Eight times a year a 200 g camera with a long fisheye lens has to be held on a sloping pane of 3 mm acrylic, where people may knock the lens. Measured from the pane's lowest corner, the centre of the camera's back lies 54 mm up the slope and 27 mm off the surface; the camera looks down the slope and is tilted 8 degrees toward the pane. Its body is 29 mm square, with two M3 threads, 5.5 mm deep, in the side that faces the pane, 8 and 26 mm from its back, and the pane may be drilled for M3 screws from behind.

The camera's side stands 8 to 13 mm off the pane at an angle of 8 degrees, so the mount is a wedge. I mill it from a block of 6061-T6: it is stiff, and the angle is cut into it instead of being set by hand.

A knock on the lens would crack acrylic under a small foot. The foot is therefore 60 × 28 mm and runs on behind the camera. Four M3 threads at its ends, 50 mm apart up the slope and 18 mm across, spread the load. They are 6 mm deep and blind.

The camera is screwed on first, from below. Each of its two holes is counterbored to 6.5 mm from the foot and leaves 4 mm under the head, so an M3 × 8 screw enters the camera by 4 mm of its 5.5. The heads then lie inside the wedge, and the foot sits flat on the pane.

CAD program (CadQuery, mm):

```python
"""Camera wedge. Spreads a knock on the lens over the pane.

It has the camera's axes: the origin is the centre of the camera's back, z points to the lens and x away from the pane.
"""

from math import cos, radians, sin
import cadquery as cq

CAMERA_W, CAMERA_L, CAMERA_UP, CAMERA_OFF, CAMERA_TILT, CAMERA_SCREWS = 29, 34, 54, 27, 8, (8, 26)
WEDGE_W, WEDGE_TAIL, WEDGE_GRIP, WEDGE_COUNTERBORE = 28, (84, 8), 4, 6.5
WEDGE_BOLT_UP, WEDGE_BOLTS, WEDGE_TAP_L = (28, 78), 18, 6
PITCH = {3: 0.5, 4: 0.7, 5: 0.8, 6: 1}
CLEAR = {2.5: 2.9, 3: 3.4, 4: 4.5, 5: 5.5, 6: 6.6}


def pair(span):
    return (-span / 2, span / 2)


def drill(places, diameter, depth, plane):
    """Holes that go into the part from the plane, against its normal if the depth is negative."""
    return plane.pushPoints(places).circle(diameter / 2).extrude(depth)


def tap(places, size, depth, plane):
    """Blind tapped holes: the thread, and the core hole two pitches deeper."""
    thread = drill(places, size, depth, plane)
    return thread.union(drill(places, size - PITCH[size], depth + 2 * PITCH[size], plane))


WEDGE_HOLES = [(x, y) for x in WEDGE_BOLT_UP for y in pair(WEDGE_BOLTS)]
CAMERA_PLANE = cq.Plane(
    origin=(CAMERA_UP, 0, CAMERA_OFF),
    xDir=(-sin(radians(CAMERA_TILT)), 0, cos(radians(CAMERA_TILT))),
    normal=(-cos(radians(CAMERA_TILT)), 0, -sin(radians(CAMERA_TILT))),
)
WEDGE_SEAT = [CAMERA_PLANE.toWorldCoords((-CAMERA_W / 2, 0, z)) for z in (0, CAMERA_L - 2)]
WEDGE_SIDE = [(p.x, p.z) for p in WEDGE_SEAT] + [(WEDGE_SEAT[1].x, 0), (WEDGE_TAIL[0], 0), WEDGE_TAIL]

# the wedge as it stands on the pane
wedge = (
    cq.Workplane("XZ")
    .polyline(WEDGE_SIDE)
    .close()
    .extrude(WEDGE_W / 2, both=True)
    .cut(tap(WEDGE_HOLES, 3, WEDGE_TAP_L, cq.Workplane("XY")))
)

# the camera's axes
seat = cq.Workplane("YZ", origin=(-CAMERA_W / 2, 0, 0))
screws = [(0, z) for z in CAMERA_SCREWS]
result = (
    cq.Workplane(obj=wedge.val().moved(CAMERA_PLANE.location.inverse))
    .cut(drill(screws, CLEAR[3], -WEDGE_GRIP, seat))
    .cut(drill(screws, WEDGE_COUNTERBORE, -CAMERA_OFF, seat.workplane(offset=-WEDGE_GRIP)))
)
```
